We need the plate at the undriven end of a screw slide, 200 a year. It guides the screw's free end, which must be able to shift lengthwise as the aluminium body warms.

Measure from the middle of the body's base, on its end face; across, plus is to the left as you look at that face from outside. The body is 225 x 75 mm with 4 mm chamfers and has M6 threads at (±75, 12.4) and (±105.5, 54.2). Rails of 12 h6 stand out 4.9 mm at (±49, 28) and (±101, 28). The screw's 26 x 8 bearing sits at (-75, 49), from 3 to 11 mm out, and the shaft ends at 14 mm. A flat dust cover lies over the whole outside, on M3 screws at (±95, 12) and (±95, 66). Two M3 switch screws at (53.5, 52) and (53.5, 63) come from outside, with 10.5 mm of grip and 0.75 mm of adjustment. A buffer can strike the inner face round the screw, between 21 and 28 mm diameter, with 7 kN.

Because a flat cover lies on it, nothing may stand out of this plate. At 15 mm thick it hides the shaft's end by 1 mm, and the M6 heads sit in counterbores 6.5 mm deep.

The bearing's seat is a plain 26 mm bore, 13 mm deep, with no ring to clamp it. That leaves 1 mm between bearing and shoulder. Over 30 K a 490 mm aluminium body outgrows a steel screw by 490 x 11e-6 x 30 = 0.16 mm, so there is room. The 2 mm shoulder takes the buffer: 7,000/(π x 26 x 2) = 43 MPa in shear.

I mill it from 6061 and anodise it black. The bearing's seat is bored to 26 H7 and masked: the film would close it by about 0.01 mm, and the bearing, at most 0.009 mm under size, has to slide in it. The rail seats are bored from the bearing seat's axis. The two beside the screw are 12.03 mm and locate the plate; the other two are 12.5 mm, so they can't fight them. Their 5.6 mm depth keeps the rails' ends off the floor. The switch screws get 4.5 mm holes.

The part in FreeCAD (millimetres):

```python
"""Far plate, drawn from the brief's datum: x across, y up from the base, and outward is -z."""

import FreeCAD as App
import Part
from FreeCAD import Vector

PITCH = {2: 0.4, 3: 0.5, 4: 0.7, 5: 0.8, 6: 1, 8: 1.25}  # metric coarse
CORE = {2: 1.6, 3: 2.5, 4: 3.3, 5: 4.2, 6: 5, 8: 6.8}  # tap drills
CLEAR = {3: 3.4, 4: 4.5, 5: 5.5, 6: 6.6}  # clearance holes
SINK = {3: 6, 4: 8, 5: 9.5, 6: 11}  # counterbores
BLIND = {3: 7.5, 4: 10, 5: 12}  # depths of blind threads
EDGE = 0.5
BODY_W = 225
BODY_H = 75
BODY_CHAMFER = 4
LINE = 75  # the two guide lines, from the middle
SCREW_H = 49  # the ball screw above the base
RAIL_OUT = 5  # the rails stand out of the body, and are the dowels of both end plates
RAIL_D = 12
RAIL_OFF = 26
RAIL_H = 28
PORTS = [(37, 69, 215), (37, 6, 145), (LINE, 12.4, 90), (105.5, 54.2, 200)]  # the body's screw ports: across, height, and an angle that isn't used here; at this end only the last two rows have M6 threads
FAR_T = 15
RAIL_SEAT, RAIL_ROOM = RAIL_D + 0.03, RAIL_D + 0.5  # the two rails beside the screw locate a plate, the other two have room
RAIL_SEAT_DEPTH = RAIL_OUT + 0.6  # a plate seats on the body, never on the rails' ends
FAR_SINK = 6.5
BEARING_D = 26
SHOULDER_T, SHOULDER_BORE = 2, 21  # behind the bearings, where the buffers land
COVER_SCREWS = [(side * 95, h) for side in (1, -1) for h in (12, 66)]
ARM_SCREW_OFF = 21.5
ARM_SCREW_H = (52, 63)
ARM_HOLE, ARM_SINK_D, ARM_GRIP = 4.5, 9.5, 10.5  # the bracket's screws come from outside, and set it by 0.75 mm each way in the finished slide
DOWN = Vector(0, 0, -1)


def bore(d, depth):
    """A hole down from the origin."""
    return [Part.makeCylinder(d / 2, depth, Vector(0, 0, 0), DOWN)]


def tapped(d, depth=None):
    """A blind thread, drilled three pitches deeper."""
    depth = depth or BLIND[d]
    return bore(d, depth) + bore(CORE[d], depth + 3 * PITCH[d])


def sunk(d, sink, through):
    """A counterbored clearance hole."""
    return bore(SINK[d], sink) + bore(CLEAR[d], through)


def seat(d, depth):
    """A bore with a lead-in."""
    return bore(d, depth) + [Part.makeCone(d / 2 + EDGE, d / 2, EDGE, Vector(0, 0, 0), DOWN)]


def on_top(points, z):
    return [App.Placement(Vector(x, y, z), App.Rotation()) for x, y in points]


def from_below(points, z):
    return [App.Placement(Vector(x, y, z), App.Rotation(Vector(1, 0, 0), 180)) for x, y in points]


def drill(shape, tools, places):
    """Cut the tools from the shape at each place."""
    for place in places:
        for tool in tools:
            shape = shape.cut(tool.transformed(place.toMatrix()))
    return shape


PORT_POINTS = [(side * x, h) for x, h, _ in PORTS for side in (1, -1)]
FAR_PORT_POINTS = PORT_POINTS[4:]  # the far plate takes the buffer's blow but not the screw's thrust, and has four screws
SCREW_POINTS = [(-LINE, SCREW_H), (LINE, SCREW_H)]  # the first carries the screw, the second is spare
RAIL_POINTS = [(line + side * RAIL_OFF, RAIL_H) for line in (-LINE, LINE) for side in (1, -1)]
LIMIT_ARM_POINTS = [(LINE - ARM_SCREW_OFF, h) for h in ARM_SCREW_H]


def end_outline(height):
    w, c = BODY_W / 2, BODY_CHAMFER
    points = [
        (-w + c, 0), (w - c, 0), (w, c), (w, height - c),
        (w - c, height), (-w + c, height), (-w, height - c), (-w, c),
    ]
    return Part.Face(Part.makePolygon([Vector(x, y, 0) for x, y in points + points[:1]]))


def rail_seats(shape, face):
    """On the inner face of an end plate, which face() finds."""
    for d, points in ((RAIL_SEAT, RAIL_POINTS[:2]), (RAIL_ROOM, RAIL_POINTS[2:])):
        shape = drill(shape, seat(d, RAIL_SEAT_DEPTH), face(points, 0))
    return shape


def arm_holes(thickness):
    return bore(ARM_SINK_D, thickness - ARM_GRIP) + bore(ARM_HOLE, thickness)


# its inner face is on z = 0
plate = end_outline(BODY_H).extrude(Vector(0, 0, -FAR_T))
plate = drill(plate, sunk(6, FAR_SINK, FAR_T), from_below(FAR_PORT_POINTS, -FAR_T))
plate = drill(
    plate,
    seat(BEARING_D, FAR_T - SHOULDER_T) + bore(SHOULDER_BORE, FAR_T),
    from_below(SCREW_POINTS[:1], -FAR_T),
)
plate = drill(plate, tapped(3), from_below(COVER_SCREWS, -FAR_T))
plate = drill(plate, arm_holes(FAR_T), from_below(LIMIT_ARM_POINTS, -FAR_T))
plate = rail_seats(plate, on_top)

result = plate.removeSplitter()
Part.show(result)
```
